If a linear stage's carriage overruns during slow setting-up, two of these buffers stop it and share a thrust of 3,840 N before metal meets metal. Each is held by an M4 x 10 button-head screw, head 7.6 across and 2.2 high, in a 10 deep thread on a flat aluminium face, whose corner lies only 5 to one side of the screw and 4 above it. The carriage side arrives as a flat face with a small gap in it from 4.5 above the screw, parallel to the first and 7 from it at the end of travel; 2,000 a year are needed, for indoor use with grease about.

The buffer has to squash without letting the screw's head strike, so it is a cup with the head sunk inside. It is 7 high. The floor under the head is 1.5 and the head 2.2, which leaves 3.3 to give.

TPU is tough, stands grease and can be injection moulded, which suits 2,000 a year from one small tool. The outside tapers from 17 to 15.5 and the hollow opens from 8 to 8.4, so it leaves the mould easily. The rim's edges are rounded by 0.6.

At mid-height the wall has about 155 mm²; half the thrust, 1,920 N, would put 12 MPa on it if all of it had metal behind it. At first touch the rim's flat ring is only 92 mm², and part of it meets the gap, so it sees more than 21 MPa. The foot also overhangs the support's corner by 3.5 and 4.5, which leaves about 66 mm² of the wall with no metal behind it. The other 89 mm² carry nearly all the load, at about 22 MPa, and only about 52 mm² of the rim's flat ring have metal behind them, which makes about 37 MPa there, so it will squash unevenly and further. Both need a test at full thrust.

CAD program (build123d, mm):

```python
"""Buffer."""

from build123d import *

CLEARANCE = {4: 4.5, 5: 5.5, 6: 6.6}
COUNTERBORE = {4: (8, 4.5), 6: (11, 6.5)}  # diameter, depth
BUFFER_D = 17
BUFFER_TIP_D = 15.5
BUFFER_T = 7
BUFFER_FLOOR = 1.5
STRIKER_BORE = 8.4


def turned(points):
    """A solid of revolution about z through the points (diameter, z)."""
    with BuildPart() as body:
        with BuildSketch(Plane.XZ):
            Polygon(*[(d / 2, z) for d, z in points], align=None)
        revolve(axis=Axis.Z)
    return body.part


def cup(tip, mouth, height):
    """A drafted cup, with its screw's head sunk well under its rim."""
    return turned([(CLEARANCE[4], 0), (BUFFER_D, 0), (tip, height), (mouth, height), (COUNTERBORE[4][0], BUFFER_FLOOR), (CLEARANCE[4], BUFFER_FLOOR)])


with BuildPart() as buffer:
    add(cup(BUFFER_TIP_D, STRIKER_BORE, BUFFER_T))
    fillet(buffer.faces().sort_by(Axis.Z)[-1].edges(), 0.6)

result = buffer.part
```
